A folded steel control case on a rail vehicle is open at its end and needs closing there, splash-tight. The case is 242 mm high and 103.6 mm deep, and its two back corners are bent to a 4 mm outside radius. From mid-height and the back face, as (height, depth), the wall carries panel sockets with M20 threads at (55, 55) and (-55, 55), one with an M12 thread at (0, 55), and a cable bracket held at (-86.4, 25.3) and (-102.4, 53.1) by M6 studs. Each socket seals by an O-ring under its flange, and the lid's gasket lies along the front edge. Yearly need: 60.

The wall has to seal at three places: round its rim, under the sockets and along the lid. A flat blank does that best, since O-rings need a flat face and a rim without flanges can be welded all round.

I cut it by laser from 2 mm DC01, a sheet that takes pressed-in studs and powder coating. The outline repeats the case's end: 242 x 103.6 mm, with 4 mm radii at the two back corners and square ones in front, so the seam has no gap to bridge and the front edge lies level with the case for the gasket.

The socket holes are 20.4 and 12.4 mm, 0.4 mm over their threads. Two 6 mm holes take the bracket's studs, which close them when pressed in. All the holes come in the same laser cut, so the wall needs no drilling.

The model, in CadQuery:

```python
"""Socket wall."""

import cadquery as cq

ELBOW_DIP = 30
STAY_STUDS = ((-10, -42), (22, -42))
CASE_H = 242
CASE_T = 2
PILLAR_L = 105
GASKET_T = 5
GASKET_SQUEEZE = 1.6
CASE_D = CASE_T + PILLAR_L - GASKET_T + GASKET_SQUEEZE
POWER_SOCKETS, SIGNAL_SOCKETS = [(55, 55), (-55, 55)], [(0, 55)]  # height and depth

POWER_THREAD = 20
SIGNAL_THREAD = 12
ELBOW = (
    cq.Location((*POWER_SOCKETS[1], 0))
    * cq.Location((0, 0, 0), (0, 0, 1), 90 + ELBOW_DIP)
    * cq.Location((0, 0, 0), (1, 0, 0), 180)
)  # on the socket wall's outside, with X along the conduit

studs = [(ELBOW * cq.Location((x, y, 0))).toTuple()[0][:2] for x, y in STAY_STUDS]

# X is the controller's height and Y its depth.
result = (
    cq.Workplane("XY")
    .box(CASE_H, CASE_D, CASE_T, centered=(True, False, False))
    .edges("|Z and <Y")
    .fillet(2 * CASE_T)
    .faces(">Z")
    .workplane(origin=(0, 0, 0))
    .pushPoints(POWER_SOCKETS)
    .hole(POWER_THREAD + 0.4)
    .pushPoints(SIGNAL_SOCKETS)
    .hole(SIGNAL_THREAD + 0.4)
    .pushPoints(studs)
    .hole(6)
)
```
